On the front of a connector's lid turns a locking ring. Something has to keep that ring on, give it a bearing and close the front against dirt and knocks.

Datum is the lid's front face, z = 0, forward. A round hollow hub stands on it: 58.6 mm in diameter up to z = 1.2, a barb of 59.8 at z = 1.5, then tapering to 58.4 at its end, z = 6. The ring's web lies from z = 0.5 to 3.5, with a bore of 63.4, and its front edge is 107.6 across. The ring turns 73 degrees and must stay free.

The front carries a rating label of 42 by 32 mm, which shouldn't get scraped off. Fit the part from the front, without tools; it need not come off again. It lives outdoors. 10,000 a year.

A domed disc with a skirt does all three jobs in one moulding. The skirt fits over the hub, and a small bead inside it snaps 0.5 mm behind the barb. That stretches it by 0.5 / 29.6 = 1.7% at most, which nylon takes. So PA6, injection moulded, with no screw. Sun makes plain nylon brittle, so it must be an impact-modified, UV-stabilised grade.

Outside, the skirt tapers from 62.8 mm in diameter at its root to 62.6 at its end and serves as the ring's journal, with 0.3 to 0.4 mm of play in radius. The dome comes down to a rim 104.6 mm across at z = 3.8, which leaves the ring's web 0.3 mm free and covers it almost to its edge. The rim holds the ring far from its centre, so the ring can't tilt much.

The front is 2.5 mm thick and flat over 58 mm, enough for the label. A raised frame, 0.7 mm high and 1.4 mm wide, surrounds a field of 42.2 by 32.2 mm and takes the scrapes. The mould parts at the rim and needs no slides, since the bead strips off its core. But the core must be in two pieces: the steel between skirt and dome draws back 7 mm first, which gives the skirt room to stretch.

The model, in CadQuery:

```python
"""Lid cap."""

import math

import cadquery as cq

WALL = 3
PLAY = 0.3
HUB_R = 29.3
JOURNAL_R, HUB_CATCH, BARB, THRUST = HUB_R + 2.1, 1.2, 0.6, 0.5
CAP_H = 9.5
CAP_R = 52.3
CAP_FLAT_R = 29
CAP_T = 2.5
CAP_RIM = THRUST + WALL + PLAY
LABEL_W, LABEL_H = 45, 35

under = CAP_H - CAP_T

# The dome's arc is level at the flat; its outer corner is rounded by 1
run, drop = CAP_R - CAP_FLAT_R, CAP_H - (CAP_RIM + 2)
dome_r = (run**2 + drop**2) / (2 * drop)
dome_z = CAP_H - dome_r
round_r = 1
round_x = run - round_r
round_z = math.sqrt((dome_r - round_r) ** 2 - round_x**2)
k = dome_r / (dome_r - round_r)

cap = (
    cq.Workplane("XZ")
    .moveTo(0, under)
    .lineTo(CAP_FLAT_R, under)
    .tangentArcPoint((CAP_R - 2, CAP_RIM), relative=False)
    .lineTo(CAP_R, CAP_RIM)
    .lineTo(CAP_R, dome_z + round_z)
    .tangentArcPoint((CAP_FLAT_R + k * round_x, dome_z + k * round_z), relative=False)
    .tangentArcPoint((CAP_FLAT_R, CAP_H), relative=False)
    .lineTo(0, CAP_H)
    .close()
    .revolve(360, (0, 0, 0), (0, 1, 0))
)

# The skirt snaps over the lid's hub and is the ring's journal
skirt = (
    cq.Workplane("XZ")
    .polyline([
        (HUB_R + 0.5, PLAY), (JOURNAL_R - 0.1, PLAY), (JOURNAL_R, under + 1), (HUB_R + BARB, under + 1),
        (HUB_R + BARB + 0.1, HUB_CATCH + BARB / 2), (HUB_R + 0.1, HUB_CATCH), (HUB_R + 0.1, HUB_CATCH - 0.4),
    ])
    .close()
    .revolve(360, (0, 0, 0), (0, 1, 0))
)
cap = cap.union(skirt)

label = (
    cq.Workplane("XY", origin=(0, 0, CAP_H))
    .rect(LABEL_W, LABEL_H)
    .extrude(0.7)
    .edges("|Z")
    .fillet(2.5)
)
label_inside = (
    cq.Workplane("XY", origin=(0, 0, CAP_H))
    .rect(LABEL_W - 2 * 1.4, LABEL_H - 2 * 1.4)
    .extrude(0.7)
    .edges("|Z")
    .fillet(2.5 - 1.4)
)
cap = cap.union(label.cut(label_inside))
cap = cap.faces(">Z").edges().fillet(0.5)

result = cap
```
